A fitter sets a door closer's power by turning a captive screw. This part rides on that screw and moves the end of the springs.
- Screw: M8×1.25, left-hand. From the face of its 17 mm collar, the thread runs 21 mm to a riveted tip 11 mm across.
- Travel: 12 mm, stopped by collar and tip.
- It must not turn. The 32.1 mm bore has four round keyways, 8 mm across, centred on a 12.75 mm radius at 90° spacing.
- Two nested springs press on it toward the collar with up to 2.3 kN: outer 31 mm outside and 21 mm inside, inner 20 mm outside and 13.4 mm inside.
- Runs in oil; 50,000 a year.

A nut with a shaped outline, at this volume, suits sintered steel: the press forms the lugs for nothing, and only the left-hand thread is tapped afterwards.

The screw's 21 mm less 12 mm of travel leaves 9 mm for the whole part. A 4 mm flange, 31.7 mm across, carries both springs. A 12.5 mm boss makes up the rest of the length, centres the inner spring and meets the riveted tip at the end of travel. Two levels without an undercut keep the tooling simple.

Four 7.7 mm round lugs stand 0.75 mm beyond the flange and slide in the keyways with 0.15 mm of clearance all round.

A 10 mm countersink on the collar side clears the thread's run-out. About 8 mm of thread remains: 2,300 / (π × 8 × 8) = 11 MPa in shear.

CAD program (OpenSCAD, mm):

```openscad
// Spring seat. A nut on the adjuster; its lugs slide in the housing's keyways.

$fn = 96;

KEYWAYS = 4;
KEYWAY_R = 12.75;
ADJUSTER_M = 8;
SEAT_D = 31.7;
SEAT_T = 4;
SEAT_BOSS_D = 12.5;
SEAT_L = 9;
SEAT_SINK_D = 10;
LUG_D = 7.7;

fillet_r = 0.5;
eps = 0.01;

module lugs() {
    for (i = [0 : KEYWAYS - 1])
        rotate([0, 0, (i + 0.5) * 360 / KEYWAYS])
            translate([KEYWAY_R, 0, -SEAT_T])
                cylinder(d = LUG_D, h = SEAT_T);
}

// boss with the fillet at its root, under the seat
module boss() {
    r = SEAT_BOSS_D / 2;
    steps = 16;
    rotate_extrude()
        polygon(concat(
            [[0, -SEAT_L], [r, -SEAT_L]],
            [for (i = [0 : steps])
                let (a = 180 - 90 * i / steps)
                [r + fillet_r + fillet_r * cos(a),
                 -SEAT_T - fillet_r + fillet_r * sin(a)]],
            [[r + fillet_r, -SEAT_T / 2], [0, -SEAT_T / 2]]
        ));
}

module adjuster_hole() {
    translate([0, 0, -SEAT_L - eps])
        cylinder(d = ADJUSTER_M, h = SEAT_L + 2 * eps);
    // 90 degree countersink, clears the screw's run-out
    translate([0, 0, -SEAT_SINK_D / 2])
        cylinder(r1 = 0, r2 = SEAT_SINK_D / 2 + eps, h = SEAT_SINK_D / 2 + eps);
}

module seat() {
    difference() {
        union() {
            translate([0, 0, -SEAT_T])
                cylinder(d = SEAT_D, h = SEAT_T);
            lugs();
            boss();
        }
        adjuster_hole();
    }
}

seat();
```
